At each end of a sand-filled 40.5 kV fuse link, one part closes the porcelain tube, connects the fuse element and backs the outer contact; that makes 100,000 a year. The datum is the tube's end face. The tube has a 15 mm bore and a seat 22.35 mm across, chamfered 1.5 mm, that runs 24.1 mm inwards to a shoulder. The element ends in a brass nose on the axis, 7 mm across with a 1.2 mm corner, whose tip stands 0.1 mm outside the datum and is soldered to this part. Sand with grains up to 0.35 mm is poured in after soldering. A copper ferrule (bore 23.4 ±0.03, inside corner 1.7, 24.2 deep) is then pressed on, and its floor rests flat on this part, at most 1.5 mm outside the datum. Gas may push the part outwards with 2 kN, and the tube can outgrow the element by 0.1 mm.

The part is a cup: its bore is cemented on the seat, its outside carries the ferrule, and its end takes the solder and the sand. Copper draws well and expands with the copper ferrule; tin plating helps soldering. It is drawn from 0.5 mm strip, dished, sized and pierced.

The outside is 23.5 mm, for 0.1 mm of interference. The 22.5 mm bore leaves 0.075 mm all round for cement. Over 21 mm of straight wall that is 1,480 mm², so 2 kN gives only 1.4 MPa. At 23 mm long the cup backs the ferrule nearly to its mouth.

The top is dished 1.5 mm deep, so the solder round the nose stays below the face on which the ferrule rests. The 7.2 mm socket leaves 0.1 mm all round for solder. Four slots, 3 × 7 mm, pass the sand, and the 2.9 mm webs between them can flex as the tube grows. The 2 mm outside corner leads the ferrule on.

The part in CadQuery (millimetres):

```python
"""Inner cap. Cup with a socket for the core cap, and filling slots round it.

Z = 0 is the face on which the ferrule rests, 0.5 mm outside the tube's end face; +Z runs into the tube.
The core cap is the brass nose, cemented on the element's core; the outer cap is the ferrule.
"""

import cadquery as cq

CAP_D = 25
CAP_T = 0.8
CAP_BORE = CAP_D - 2 * CAP_T
CORE_D = 6
CORE_CAP_T = 0.4
CORE_CAP_PLAY = 0.2  # on the diameter, for cement
CORE_CAP_D = CORE_D + CORE_CAP_PLAY + 2 * CORE_CAP_T
CAP_FIT = 0.1  # interference in the outer cap, which stretches over it
INNER_D = CAP_BORE + CAP_FIT
INNER_L = 23  # backs the ferrule nearly to its mouth
INNER_R = 2  # leads the outer cap on
INNER_T = 0.5
DISH_D, DISH_H, DISH_R = 13, 1.5, 1  # sinks the solder below the top
SOCKET_D = CORE_CAP_D + 0.2  # with room for solder
SLOTS, SLOT_W, SLOT_L, SLOT_AT = 4, 3, 7, 6.2  # pass the sand; the webs between them flex as the tube warms


def inner_cup(length):
    """The inner cap as drawn, with its dished top."""
    dish = cq.Solid.makeCone(DISH_D / 2, DISH_D / 2 - DISH_H, DISH_H)
    return (
        cq.Workplane("XY")
        .circle(INNER_D / 2)
        .extrude(length)
        .edges("<Z")
        .fillet(INNER_R)
        .cut(cq.Workplane(obj=dish))
        .faces("%CONE")
        .edges("%CIRCLE")
        .fillet(DISH_R)
        .faces(">Z")
        .shell(-INNER_T)
    )


socket = cq.Workplane("XY").circle(SOCKET_D / 2).extrude(DISH_H + INNER_T)
slots = (
    cq.Workplane("XY")
    .polarArray(SLOT_AT, 0, 360, SLOTS)
    .slot2D(SLOT_L, SLOT_W, 90)
    .extrude(DISH_H + INNER_T)
)

result = inner_cup(INNER_L).cut(socket).cut(slots)
```
